Close the open ends of a drone's landing skids, so that no sharp tube edge meets a roof or a hand. The skid is a tube 8 mm in outside diameter whose axis runs 7.5 mm above the ground; a 15 mm foam sleeve around it ends 13 mm before the tube does, and the cap should cover the bare tube up to that sleeve, stay above the ground while the foam is uncompressed, and hold through vibration and knocks yet pull off by hand for repair. Outdoor use; 40,000 a year.

Grip without a fastener calls for something elastic, so the cap is injection moulded in TPE. Its bore is 7.75 mm and stretches by 3 % over the 8 mm tube. That holds the cap, and still lets a hand pull it off.

The bore is 13 mm deep, exactly the bare length of tube. A 2 mm end wall closes it, for 15 mm in all. The rounding outside thins the wall to 1.2 mm at the bore's corner, where the outer rim of the tube's cut edge sits; the rim is still covered all round.

The outside tapers from 11.4 mm at the mouth to 10.6 mm at the end, as draft. At its widest it hangs 5.7 mm below the axis, so 1.8 mm remains to the ground and the foam lands first. The outer end is rounded to 3 mm and slides over edges. A small lead-in at the mouth starts the cap on the tube. The piece has no undercut: it strips straight off a core pin.

The model, in CadQuery:

```python
"""Skid cap."""

import cadquery as cq

SKID_CAP_D = 11
SKID_CAP_L = 15
SKID_CAP_END = 2
SOFT_BORE = 7.75

r, bore, depth = SKID_CAP_D / 2, SOFT_BORE / 2, SKID_CAP_L - SKID_CAP_END

# (radius, z) points, to revolve about Z.
half_section = (
    cq.Sketch()
    .polygon([
        (bore + 0.4, 0),
        (r + 0.2, 0),
        (r - 0.2, SKID_CAP_L),
        (0, SKID_CAP_L),
        (0, depth),
        (bore, depth),
        (bore, 0.6),
        (bore + 0.4, 0),
    ])
    .vertices(cq.selectors.NearestToPointSelector((r - 0.2, SKID_CAP_L, 0)))
    .fillet(3)
    .reset()
)

result = cq.Workplane("XZ").placeSketch(half_section).revolve(360, (0, 0, 0), (0, 1, 0))
```
